This is the lower shell of a vapour condenser that slopes 10 to 70° above level, under full vacuum and with hot solvent vapour inside; 3,000 a year. From its sealing face, 56 mm across, a nut with a 57 mm opening pulls on a 30° cone behind the face through a ring spring, and a dome of 88 x 2.5 mm tube joins at 275.5 mm. A glass coil of 9 mm tube, 74 mm across and free at its top, needs steadying there, where its outer turns pass at 256.4 mm on the top side, 266 mm at 120° round and 261.2 mm at 240° round; its GL14 coolant necks end at 74.5 mm, 62 mm off axis and 102° round from the top side, and at 83 mm, 59 mm off axis and 51° round, pointing to 75.5°. An S35/20 ball for the receiver sits below, 98 mm out on a line that leaves the axis at 89.5 mm and leans 65° from it toward the face; a spare GL14 port on top ends 74 mm out at 57.5 mm.

Vacuum, solvent and a view of the condensate call for borosilicate glass 3.3. The body is 88 x 2.5 mm tube, the same as the dome, so the two fuse evenly. Full vacuum loads its wall with only 0.1 x 44 / 2.5 = 1.8 MPa.

A glass lathe draws the lower end into a neck 47 mm outside and 38 mm inside, ending in the flange with its 30° back. The receiver's arm and the spare port are fused on. Then the coil goes in, the coolant necks are sealed through the wall to its ends, and the dimples are pressed. The whole is annealed, and the ball is ground last, from stock left on it.

The receiver's arm opens into the body about 47 mm wide and narrows to 20 mm. Its mouth reaches down to the shoulder, so liquid on the lower wall meets it before the neck. The coolant necks pass through the wall and end in 9 mm tube that meets the coil's ends. Near the coil's free top, three dimples, 120° apart, press inward to its outer turns and steady it.

The part in CadQuery (millimetres):

```python
"""Condenser jacket, about its axis Z: the sealing face lies at z = 46.5, the top side is +X, and angles run from +X toward +Y."""

import cadquery as cq
from math import acos, atan2, cos, degrees, radians, sin, sqrt, tan

LEFT = (-1, 0, 0)
RIGHT = (1, 0, 0)


def polar(r, angle, about=(0, 0)):
    return about[0] + r * cos(radians(angle)), about[1] + r * sin(radians(angle))


def slope(length, angle):
    return length * tan(radians(angle))


def facing(point, way):
    return cq.Location(cq.Plane(point, None, way))


def onward(place, run):
    """Where a wire goes on after a straight length, or a (radius, angle, pitch) bend to the right; a negative radius bends left."""
    if not isinstance(run, tuple):
        return place * cq.Location((run, 0, 0))
    r, angle, pitch = run
    return place * cq.Location((0, -r, pitch * angle / 360), (0, 0, -angle * r / abs(r))) * cq.Location((0, r, 0))


SEAL_Z = -45
JACKET_R = 44
JACKET_WALL = 2.5
JACKET_SEAM = 322
GL14 = 14
BALL_R = 17.45
OUTLET_Z = 136
OUTLET_ANGLE = 65
OUTLET_L = 98
BALL_SHOULDER = 4
FLANGE_R, FLANGE_FACE, FLANGE_Z, FLANGE_ANGLE = 28, 1.5 - SEAL_Z, 5.5 - SEAL_Z, 30
COIL_D, COIL_WALL, COIL_RS, COIL_PITCHES, COIL_TURNS, COIL_Z = 9, 1.2, (21.5, 32.5), (15, 14.4), 14.81, 121
LINK_R = 16  # a straight and a bend lead from the inner coil over to the outer one
LINK_ANGLE = degrees(acos((COIL_RS[0] - LINK_R) / (COIL_RS[1] - LINK_R)))
COIL_ANGLE = COIL_TURNS * 360 - LINK_ANGLE / 2
LEAD_R, LEAD_L, LEAD_END, LEAD_AT = 13.5, 13.6, 38.3, 102  # both leads bend out to the jacket's wall, and are ring-sealed through it from outside
LEAD_X = sqrt((COIL_RS[0] + LEAD_R)**2 + LEAD_L**2 - LEAD_R**2)
LEAD_ANGLE = degrees(atan2(LEAD_X, LEAD_R) - atan2(LEAD_L, COIL_RS[0] + LEAD_R))
COIL_RUNS = [LEAD_END - LEAD_X, (-LEAD_R, LEAD_ANGLE, 0), LEAD_L, (COIL_RS[0], COIL_ANGLE, -COIL_PITCHES[0]), slope(COIL_RS[0] - LINK_R, LINK_ANGLE),
             (LINK_R, LINK_ANGLE, 0), (COIL_RS[1], COIL_ANGLE, COIL_PITCHES[1]), LEAD_L, (-LEAD_R, 22, 0)]
COIL = cq.Location((0, 0, 0), (0, 0, LEAD_AT)) * cq.Location((LEAD_END, 0, COIL_Z), (0, 180, 0))
COIL_END = COIL
for run in COIL_RUNS:
    COIL_END = onward(COIL_END, run)
COIL_OUT = (LEAD_AT + 90 - LEAD_ANGLE + 720 * COIL_TURNS) % 360  # where the outer coil's last turn ends
COIL_END_Z = COIL_END.toTuple()[0][2]
DIMPLES = [cq.Location((0, 0, 0), (0, 0, -a)) * facing((COIL_RS[1] + COIL_D / 2, 0, COIL_END_Z + (12 + (COIL_OUT + a) / 360) * COIL_PITCHES[1]), RIGHT)
           for a in (0, 120, 240)]
NECK_L = 24
WATER_PORTS = [COIL * facing((-NECK_L, 0, 0), LEFT), COIL_END * facing((NECK_L, 0, 0), RIGHT)]
SPARE_PORT = facing((74, 0, 104), RIGHT)
BALL = cq.Location((0, 0, OUTLET_Z), (0, OUTLET_ANGLE - 180, 0)) * cq.Location((0, 0, OUTLET_L))


def arc(r, start, end, about=(0, 0)):
    return [polar(r, start, about), (*polar(r, end, about), *polar(r, (start + end) / 2, about))]


def turned(profile, place=cq.Location()):
    """A profile closed along the axis and revolved: (x, y, R) rounds that corner, (x, y, xm, ym) arrives by an arc through (xm, ym)."""
    points = [(0, profile[0][1]), *profile, (0, profile[-1][1])]
    sketch = cq.Workplane("XZ").moveTo(*points[0])
    for before, point, after in zip(points, points[1:], points[2:]):
        if len(point) == 4:
            sketch = sketch.threePointArc(point[2:], point[:2])
        elif len(point) == 3:
            corner = cq.Vector(point[:2])
            back = (cq.Vector(before[:2]) - corner).normalized()
            ahead = (cq.Vector(after[:2]) - corner).normalized()
            length = point[2] / tan(back.getAngle(ahead) / 2)
            start, end = corner + back * length, corner + ahead * length
            sketch = sketch.lineTo(start.x, start.y).tangentArcPoint((end.x, end.y), relative=False)
        else:
            sketch = sketch.lineTo(*point)
    solid = sketch.lineTo(*points[-1]).close().revolve(360, (0, 0, 0), (0, 1, 0))
    return cq.Workplane(obj=solid.val().moved(place))


def port_neck(length):
    return [(GL14 / 2, -length), (GL14 / 2, 0)], [(4.2, -length), (4.2, 0)]


ROOM_R = JACKET_R - JACKET_WALL
BALL_ZONE = (degrees(acos(BALL_SHOULDER / BALL_R)) - 90, 48)
JACKET = ([(FLANGE_R, FLANGE_FACE), (FLANGE_R, FLANGE_Z, 1.5), (23.5, FLANGE_Z + slope(FLANGE_R - 23.5, FLANGE_ANGLE), 2.5), (23.5, 70, 6),
           (JACKET_R, 92, 14), (JACKET_R, JACKET_SEAM)],
          [(19, FLANGE_FACE), (19, 70, 8), (ROOM_R, 93, 12), (ROOM_R, JACKET_SEAM)])
OUTLET = ([(28, -80), (28, -67), (13.5, -22, 25), (13.5, -BALL_SHOULDER), *arc(BALL_R, *BALL_ZONE)],
          [(25.5, -80), (25.5, -67), (10, -19, 27), (10, polar(BALL_R, BALL_ZONE[1])[1])])
WATER_NECK = ([(COIL_D / 2, -NECK_L), (GL14 / 2, 7 - NECK_L), (GL14 / 2, 0)], [(COIL_D / 2 - COIL_WALL, -NECK_L), (4.2, 7 - NECK_L), (4.2, 0)])
DIMPLE = ([(1.5, 0, 1.5), (7, 6)], [(0.6, 2.3), (5.4, 7.5)])
OUTER_ARMS = [(BALL, OUTLET), (SPARE_PORT, port_neck(38))]
INNER_ARMS = [(place, WATER_NECK) for place in WATER_PORTS] + [(place, DIMPLE) for place in DIMPLES]

glass = turned(JACKET[0])
for place, (outer, _) in OUTER_ARMS:
    glass = glass.union(turned(outer, place))
glass = glass.cut(turned(JACKET[1]))
for place, (_, inner) in OUTER_ARMS:
    glass = glass.cut(turned(inner, place))
for place, (outer, inner) in INNER_ARMS:
    glass = glass.union(turned(outer, place)).cut(turned(inner, place))

result = glass
```
